- Front skin of a milling machine for aluminium bars. It stops chips and coolant, and the operator works over its top edge.
- Datum: the table's tilting axis, 854 mm above the floor, and the machine's middle.
- Bed: two upright plates carry the guard by two ribs, which are welded to its back and screwed to the plates. The plates' front edges run through 388 mm ahead of the axis at 929 mm height, 412 at 645 and 228 at 252.
- Clamps on the table sweep a radius of 345 mm.
- End panels stand with their outer faces at ±882 mm, and the guard must hide their front edges.
- A base tube lies 79 to 181 mm ahead of the axis, its underside 150 mm above the floor.
- Chip trays, 123 mm high at the top, pull out forward underneath. Pushed home, their front walls stand 55 mm ahead of the axis.
- A chute between the bed plates leads over the base tube into the trays. Its front edge lies 324 mm ahead of the axis, 430 mm above the floor.
- Limits: 440 mm ahead of the axis; top edge between 1,000 and 1,100 mm high. The operator needs room for his feet.
- 150 a year.

One sheet without joints lets no coolant through to the operator, so the guard is laser-cut and bent from 1.9 mm DC01, 1,800 mm long. It covers the end panels by 18 mm at each end.

Its section follows the bed plates with some 15 mm to spare:
- The upper face leans back by 36 mm, up to 1,058 mm. It clears the clamps' sweep by 63 mm, and the lip above it by 58 mm.
- The crease, 643 mm above the floor, is the foremost line, 430 mm ahead of the axis.
- Below it the face runs back by 243 mm, which gives the operator room for his feet.
- It ends 126 mm above the floor, so the trays pass under it with 3 mm.

A 45 mm lip at the top turns the cut edge away from the operator's arms. A 30 mm heel at the bottom goes under the base tube. With the crease, they stiffen a long sheet that would otherwise drum. Its three bends all run the full length.

Two things are asked of the guard's neighbours:
- The chute's designer is asked for a soft rubber lip on its front edge, 1,531 mm long, that bears on the guard. It leads what runs down between the bed plates into the trays. The bare edge leaves a gap of 3.4 mm, through which coolant would run on down the inside and drip off the heel on to the floor, 102 mm ahead of the trays.
- The clamps can crush an arm against the lip: 58 mm is left, and ISO 13854 asks for 120 mm. The limit of 440 mm has no room for that: even an upright sheet there would leave only 93 mm at the axis's height. So the controls' designer is asked for a two-hand control. The table tilts only while the operator holds it, and stops when he lets go. It is fixed so far away that the clamps stand still before his hand can reach them. It protects only him, so nobody else may stand at the guard meanwhile.

The model, in CadQuery:

```python
"""Front guard.

The origin is on the crease, in the machine's middle: 430 mm ahead of the table's axis and 643 mm above the floor.
Y points to the rear and Z up. The heights in the constants are above the floor.
"""

import cadquery as cq

SHEET = 1.9
GUARD_HALF, GUARD_LIP, GUARD_HEEL = 900, 45, 30
GUARD_TOP, GUARD_CREASE, GUARD_FOOT = (36, 1058), (0, 643), (243, 126)
GUARD_LINE = [(GUARD_TOP[0] + GUARD_LIP, GUARD_TOP[1]), GUARD_TOP, GUARD_CREASE, GUARD_FOOT, (GUARD_FOOT[0] + GUARD_HEEL, GUARD_FOOT[1])]


def beside(line, gap):
    """A polyline moved to its left."""
    points = [cq.Vector(*point) for point in line]
    lefts = [cq.Vector(-(b - a).y, (b - a).x).normalized() for a, b in zip(points, points[1:])]
    pairs = zip([lefts[0], *lefts], [*lefts, lefts[-1]])
    return [(point + (m + n) * (gap / (1 + m.dot(n)))).toTuple()[:2] for point, (m, n) in zip(points, pairs)]


def from_crease(points):
    return [(y, z - GUARD_CREASE[1]) for y, z in points]


def make_front_guard():
    """A bent sheet: each bend has one thickness as inner radius."""
    outer = from_crease(GUARD_LINE)
    inner = beside(outer, SHEET)
    guard = cq.Workplane("YZ").polyline(outer + inner[::-1]).close().extrude(GUARD_HALF, both=True)
    for line, radius in ((outer, 2 * SHEET), (inner, SHEET)):
        for y, z in line[1:-1]:
            guard = guard.edges(cq.selectors.NearestToPointSelector((0, y, z))).fillet(radius)
    return guard


result = make_front_guard()
```
